- Outer side of a tractor's left front wheel arch.
- Datum: ground under the front axle's middle; x forward, y outward, z up.
- Tyre: radius 740, outer edge at y = 1,430 when straight; it steers up to 46° and swings 8° with the axle.
- Behind, a plastic skirt ends in a flange at x = −1,075, which reaches y = 1,310. Two M6 screws pass through it at y = 1,250, z = 1,250 and 1,700.
- Above, a steel ledge runs at z = 1,855 from the skirt to (−290, 1,415). From there a steel wing's edge goes on through (240, 1,610, 1,578) to (695, 1,610, 1,402). Both are welded on.
- Mud, stones and brushing crops.
- 25 a year.

The tyre swings close behind this face, so the wall must be thin and have no inward rim. A formed plastic cover needs a turned flange for stiffness, just where the tyre moves. I use 3 mm S235 sheet instead, which also welds to ledge and wing.

One blank with three bends, 6 mm inside radius, gives four flats. The first is a 110 mm flange with two 6.6 mm holes, which lies against the skirt. The second runs forward to the crease at (−290, 1,415). The third flares out to y = 1,610, round the steered tyre. The last runs straight on as a lip under the wing's edge, 55 mm high.

The lower edge climbs from z = 1,082 at the skirt to 1,595 over the wheel, 115 mm above the tyre at rest. The upper edge follows ledge and wing, so that the welds close without filler strips.

CAD program (OpenSCAD, mm):

```openscad
// Left fender. The origin is on the ground under the rear axle's middle, 3280 behind the brief's datum.

$fn = 96;
eps = 0.01;

WHEELBASE = 3280;
WALL = 6;
DRAFT = 1.2;
SKIRT_EDGE = 24;
SILL_GAP = 10;
BODY_HALF = 1250;
SKIRT_HALF = 1310;
SILL_LOW = 1912;
SILL_END = [3110, SILL_LOW];
NOSE_FOOT = [3868, 1619];
SKIRT_END = [2205, 1058];
// the front fenders are folded steel, since a formed flange would stand in the tyre's way
FENDER_T = 3;
FENDER_R = 6;
FLARE = [[2990, -1415], [3520, -1610], [3975, -1610]];  // their outer face from above: crease, shoulder and tip
ARCH_KNEE = [2560, 1545];
ARCH_Z = 1595;
WING_LIP = 55;
WING_BEND = 1170;
WING_ROLL = 19;
FENDER_FLANGE = 110;
FENDER_SCREW_Z = [1250, 1700];
CLEAR_6 = 6.6;

// The point of the line a to b at that x.
function on_line(a, b, x) = a + (x - a.x) / (b.x - a.x) * (b - a);

// A point of the plan, raised to z.
function raise(p, z) = [p.x, p.y, z];

function heading(a, b) = atan2(b.y - a.y, b.x - a.x);

// The face that the wings are screwed to
WING_TOP = [SILL_END.x, SILL_LOW - SILL_GAP - FENDER_T];
WING_PITCH = -heading(SILL_END, NOSE_FOOT);

// The point of the right wing's underside above p, or that much lower.
function under_wing(p, drop = 0) =
    raise(p, WING_TOP[1] - tan(WING_PITCH) * (p.x - WING_TOP[0])
        + tan(WING_ROLL) / cos(WING_PITCH) * (p.y + WING_BEND) - drop);

// A leg's outline as [distance along the leg, height].
function flat(points, start, way) =
    [for (p = points) [(p.x - start.x) * cos(way) + (p.y - start.y) * sin(way), p.z]];

// The heights at which an outline crosses that distance.
function crossings(shape, at) = [
    for (i = [0 : len(shape) - 1])
        let (a = shape[i], b = shape[(i + 1) % len(shape)])
        if ((a.x < at) != (b.x < at)) a.y + (at - a.x) / (b.x - a.x) * (b.y - a.y)
];

// A fender's sheet, which lies to the left of a line seen from above. Each leg has its own
// outline, as points in space; a bend is as long as both of its legs.
module bent_sheet(line, legs) {
    last = len(legs) - 1;
    ways = [for (k = [0 : last]) heading(line[k], line[k + 1])];
    lengths = [for (k = [0 : last]) norm(line[k + 1] - line[k])];
    flats = [for (k = [0 : last]) flat(legs[k], line[k], ways[k])];
    turns = [for (k = [1 : last]) ways[k] - ways[k - 1]];
    radii = [for (turn = turns) turn > 0 ? FENDER_R + FENDER_T : -FENDER_R];
    setbacks = concat([0], [for (k = [0 : last - 1]) radii[k] * tan(turns[k] / 2)], [0]);

    for (k = [0 : last])
        translate(line[k])
            rotate([90, 0, ways[k]])
                translate([0, 0, -FENDER_T])
                    linear_extrude(FENDER_T)
                        intersection() {
                            polygon(flats[k]);
                            translate([setbacks[k] - eps, 0])
                                square([lengths[k] - setbacks[k] - setbacks[k + 1] + 2 * eps, 3000]);
                        }

    for (k = [1 : last]) {
        turn = turns[k - 1];
        before = crossings(flats[k - 1], lengths[k - 1] - setbacks[k]);
        after = crossings(flats[k], setbacks[k]);
        low = max(min(before), min(after));
        high = min(max(before), max(after));
        translate(line[k])
            rotate(ways[k])
                translate([setbacks[k], radii[k - 1]])
                    rotate(turn > 0 ? -90 - turn : 90)
                        rotate_extrude(angle = abs(turn))
                            translate([FENDER_R, low])
                                square([FENDER_T, high - low]);
    }
}

// On the skirt's front flange.
module fender_screws() {
    for (z = FENDER_SCREW_Z)
        translate([SKIRT_END.x, -BODY_HALF, z])
            rotate([0, 0, -DRAFT])
                rotate([0, 90, 0])
                    translate([0, 0, -1])
                        cylinder(d = CLEAR_6, h = WALL + 2);
}

inner = [SKIRT_END.x + (BODY_HALF - SKIRT_HALF + FENDER_FLANGE) * tan(DRAFT), FENDER_FLANGE - SKIRT_HALF];
rear = [SKIRT_END.x + (BODY_HALF - SKIRT_HALF) * tan(DRAFT), -SKIRT_HALF];
crease = FLARE[0];
shoulder = FLARE[1];
tip = FLARE[2];
CHEEK_LINE = [inner, rear, crease, shoulder, tip];
PEAK = under_wing(crease);
WING_TIP = under_wing(tip);

// The outer face of the front arch. It flares out round the steered tyre, and runs on as the wing's lip.
module right_fender() {
    foot = SKIRT_END[1] + SKIRT_EDGE;
    difference() {
        bent_sheet(CHEEK_LINE, [
            [raise(inner, foot), raise(rear, foot), raise(rear, PEAK.z), raise(inner, PEAK.z)],
            [
                raise(rear, foot),
                raise(on_line(rear, crease, rear.x + 30), foot),
                raise(on_line(rear, crease, ARCH_KNEE.x), ARCH_KNEE[1]),
                raise(on_line(rear, crease, crease.x - 10), ARCH_Z),
                raise(crease, ARCH_Z),
                PEAK,
                raise(rear, PEAK.z)
            ],
            [
                raise(crease, ARCH_Z),
                raise(on_line(crease, shoulder, WHEELBASE + 100), ARCH_Z),
                under_wing(shoulder, WING_LIP),
                under_wing(shoulder),
                PEAK
            ],
            [under_wing(shoulder, WING_LIP), under_wing(tip, WING_LIP), WING_TIP, under_wing(shoulder)]
        ]);
        fender_screws();
    }
}

mirror([0, 1, 0]) right_fender();
```
